- Datum: screw axis and mid-length; mm.
- Carries a 40 kg tray at 500 mm/s. Thrust 645 N, peak 1,900 N; the reaction acts up to 145 above the axis.
- Guide blocks: four, 34 wide, 61.4 long, tops at +11, centred ±31 along and ±35 across; each has four M4 threads on 26 × 26, 5.5 deep.
- Ball nut: body 28 × 45, flange 48 against one end. Six M5 on a 38 circle at 45, 90, 135, 225, 270 and 315° from horizontal. Grease nipple in the rim at 67.5°.
- Tray: six M6, rows 114 apart, 51 pitch, at +45.
- Fixed cover between the tray's screw rows: ±49 wide, lower edges at +22, underside from +37 in the middle to +31.7 at ±44.
- Base: side walls up to +8; channel ±23, clear down to −29.
- Sensor flag: two M3, 60 apart, on one side at +33.5, seated 62 out.
- End buffers: 16 diameter at ±24, +23.
- Yearly: 500.

The tray's screws lie outside the cover and the nut lies under it, so the section is a deck with a keel below and a wing at each side. It is extruded in 6063-T6 with a cored keel, then cut 125 mm long, just over the two blocks in line.

The wings are 10 mm thick and stand 3 mm outside the cover. The necks that join them pass 3 mm under its edges. The keel is 34.8 mm wide and fits between the blocks. On one side it carries a 6 mm high shoulder that two blocks lie against, which sets the carriage square.

The nut's bore is 28.5 mm, so the nut can centre itself on the screw before it is tightened. Counterbores leave 3.5 mm under the block screws' heads, so an M4 × 8 enters 4.5 mm of the 5.5 mm thread. A scallop 4 mm deep in the end face lets a grease gun's coupler over the nipple.

The model, in build123d:

```python
"""Carriage. X runs along the travel from mid-length, Z up from the base's underside, 40 below the screw axis."""

import math
from collections import namedtuple
from build123d import *

PX = (1, 0, 0)
PY = (0, 1, 0)
NY = (0, -1, 0)
PZ = (0, 0, 1)
NZ = (0, 0, -1)
SIDES = (-1, 1)
UP = (Align.CENTER, Align.CENTER, Align.MIN)
DOWN = (Align.CENTER, Align.CENTER, Align.MAX)
PITCH = {3: 0.5, 4: 0.7, 5: 0.8, 6: 1, 10: 0.75, 12: 1, 16: 1.5}  # fine pitches from M10 up
CLEAR = {3: 3.4, 4: 4.5, 5: 5.5, 6: 6.6}
COUNTERBORE = {4: 7.5, 5: 9.5, 6: 11}
DRILL_POINT, CORE_RUN_OUT = 140, 2.5  # degrees; pitches drilled beyond a blind thread
REAM_STOCK = 0.2
LEAD_IN = 0.5
AXIS_Z = 40  # screw axis above the base's underside
SEAT_Z = 27
RAIL_Y = 35
BLOCK_X = 31
BLOCK_W = 34
BLOCK_H = 24
BLOCK_PITCH = 26
CARRIAGE_L = 125
WING_Y, WING_T, WING_LOW_Z, WING_TOP_Z, WING_PITCH = 62, 10, 52.5, 85, 51
PAD_Z, PAD_Y = SEAT_Z + BLOCK_H, 52.5  # seats of the guide blocks
NECK_Z, NECK_Y, DECK_Z, DECK_Y = 59, 42, 69, 33  # the neck passes 3 under the cover's skirts
BLOCK_SCREW_Z = 54.5  # under the heads of the block screws
DATUM_Y, DATUM_H = RAIL_Y - BLOCK_W / 2, 6  # shoulder that the near blocks lie against
KEEL_Y, KEEL_Z, KEEL_BEVEL = 17.4, 16, 6  # nut housing between the blocks
KEEL_BORE, NUT_ROOM = 26, 0.5  # the nut has room to centre itself on the screw
SCALLOP_D, SCALLOP_DEPTH = 16, 4  # room for a grease gun's coupler behind the nut's nipple
NUT_D = 28
NUT_L = 45
NUT_FLANGE_D = 48
NUT_CIRCLE = 38
NUT_ANGLES = (45, 90, 135, 225, 270, 315)
PORT_ANGLE = 67.5
FLAG_Z = 73.5
FLAG_PITCH = 60


def row(count, pitch, middle=0):
    return [middle + (i - (count - 1) / 2) * pitch for i in range(count)]


def grid(pitch):
    return [(a * pitch[0] / 2, b * pitch[1] / 2) for a, b in ((-1, -1), (1, -1), (1, 1), (-1, 1))]


def circle(diameter, angles=(45, 135, 225, 315)):
    return [(diameter / 2 * math.cos(math.radians(a)), diameter / 2 * math.sin(math.radians(a))) for a in angles]


def mirrored(half):
    """The other half of an outline; a corner is (u, v, radius)."""
    return [(-u, v, r) for u, v, r in reversed(half)]


def carriage_outline(stock=0):
    inner, pad, datum = WING_Y - WING_T, PAD_Z - stock, DATUM_Y + stock
    keel = [(KEEL_Y - KEEL_BEVEL, KEEL_Z, 2), (KEEL_Y, KEEL_Z + KEEL_BEVEL, 2)]
    shoulder = [(KEEL_Y, PAD_Z - DATUM_H, 0), (datum, PAD_Z - DATUM_H + datum - KEEL_Y, 0), (datum, pad, stock)]
    wing = [(PAD_Y, pad, stock), (PAD_Y, WING_LOW_Z, 0.5), (WING_Y, WING_LOW_Z, 0.5), (WING_Y, WING_TOP_Z + stock, stock), (inner, WING_TOP_Z + stock, stock),
            (inner, NECK_Z, 0.5), (NECK_Y, NECK_Z, 1), (DECK_Y, DECK_Z, 2)]
    return [*keel, (KEEL_Y, pad, stock), *wing, *mirrored(keel + shoulder + wing)]


Holes = namedtuple("Holes", "name kind points out d depth through head sink", defaults=(False, 0, 0))
Bore = namedtuple("Bore", "name at out steps through", defaults=(False,))  # steps: (diameter, depth, whether it is a fit)


def tapped(name, points, out, m, depth, through=False):
    return Holes(name, "tapped", points, out, m, depth, through)


def clearance(name, points, out, m, depth, sink=0):
    return Holes(name, "drilled", points, out, CLEAR[m], depth, True, COUNTERBORE[m] if sink else 0, sink)


CARRIAGE_TOOL = tapped("tool face", [(x, side * (WING_Y - WING_T / 2), WING_TOP_Z) for side in SIDES for x in row(3, -side * WING_PITCH)], PZ, 6, 12)
CARRIAGE_FLAG = tapped("flag screws", [(x, -WING_Y, FLAG_Z) for x in row(2, FLAG_PITCH)], NY, 3, 6)
CARRIAGE_BLOCKS = clearance("block screws", [(x + u, y + v, DECK_Z) for x, y in grid((2 * BLOCK_X, 2 * RAIL_Y)) for u, v in grid((BLOCK_PITCH, BLOCK_PITCH))],
                            PZ, 4, DECK_Z - PAD_Z, DECK_Z - BLOCK_SCREW_Z)
CARRIAGE_BORE = Bore("nut room", (CARRIAGE_L / 2, 0, AXIS_Z), PX, [(NUT_D + NUT_ROOM, NUT_L + 1, False)])
SCALLOP_Y, SCALLOP_RISE = circle(NUT_FLANGE_D + SCALLOP_D, [PORT_ANGLE])[0]
CARRIAGE_SCALLOP = Bore("scallop for the grease gun", (CARRIAGE_L / 2, SCALLOP_Y, AXIS_Z + SCALLOP_RISE), PX, [(SCALLOP_D, SCALLOP_DEPTH, False)])
CARRIAGE_NUT = tapped("nut screws", [(CARRIAGE_L / 2, y, AXIS_Z + z) for y, z in circle(NUT_CIRCLE, NUT_ANGLES)], PX, 5, 11.5)


def facing(point, way):
    """A place at point whose Z points along way."""
    return Plane(point, x_dir=PY if way[0] else PX, z_dir=way).location


def outline_sketch(corners, plane=Plane.XY):
    with BuildSketch(plane) as sketch:
        Polygon(*[(u, v) for u, v, r in corners], align=None)
        for u, v, r in corners:
            if r:
                fillet(sketch.vertices().sort_by_distance((u, v, 0))[0], r)
    return sketch.sketch


def disc(diameter, low, high, mode=Mode.ADD):
    with Locations((0, 0, low)):
        Cylinder(diameter / 2, high - low, align=UP, mode=mode)


def lead_in(diameter, size=LEAD_IN):
    Cone(diameter / 2, diameter / 2 + size, size, align=DOWN, mode=Mode.SUBTRACT)


def pilot_drill(holes):
    """Diameter and full depth of the drill that goes in first."""
    if holes.kind == "tapped":
        return round(holes.d - PITCH[holes.d], 2), holes.depth + (0 if holes.through else CORE_RUN_OUT * PITCH[holes.d])
    if holes.kind == "reamed":
        return round(holes.d - REAM_STOCK, 1), holes.depth
    return holes.d, holes.depth


def point_length(diameter):
    return diameter / 2 / math.tan(math.radians(DRILL_POINT / 2))


def cut_holes(*patterns):
    for holes in patterns:
        core, core_depth = pilot_drill(holes)
        with Locations(*[facing(p, holes.out) for p in holes.points]):
            disc(holes.d, -holes.depth, 0, Mode.SUBTRACT)
            if holes.kind == "countersunk":
                lead_in(holes.d, (holes.head - holes.d) / 2)
            elif holes.head:
                disc(holes.head, -holes.sink, 0, Mode.SUBTRACT)
            if not holes.through:
                if core_depth > holes.depth:
                    disc(core, -core_depth, 0, Mode.SUBTRACT)
                with Locations((0, 0, -core_depth)):
                    Cone(0, core / 2, point_length(core), align=DOWN, mode=Mode.SUBTRACT)


def first_fit(bore):
    """Diameter, mouth and depth of the fit that has a lead-in; the shoulder behind it keeps its whole face."""
    mouths = [0, *(depth for _, depth, _ in bore.steps)]
    return [(diameter, mouth, depth) for (diameter, depth, fit), mouth in zip(bore.steps, mouths) if fit][:1]


def cut_bore(bore):
    with Locations(facing(bore.at, bore.out)):
        for diameter, depth, _ in bore.steps:
            disc(diameter, -depth, 0, Mode.SUBTRACT)
        if bore.through:
            with Locations(facing((0, 0, -depth), NZ)):
                lead_in(diameter)
        for diameter, mouth, _ in first_fit(bore):
            with Locations((0, 0, -mouth)):
                lead_in(diameter)


with BuildPart() as carriage:
    extrude(outline_sketch(carriage_outline(), Plane.YZ), CARRIAGE_L / 2, both=True)
    with Locations(facing((0, 0, AXIS_Z), PX)):
        Hole(KEEL_BORE / 2)
    cut_bore(CARRIAGE_BORE)
    cut_bore(CARRIAGE_SCALLOP)
    cut_holes(CARRIAGE_TOOL, CARRIAGE_FLAG, CARRIAGE_BLOCKS, CARRIAGE_NUT)

result = carriage.part
```
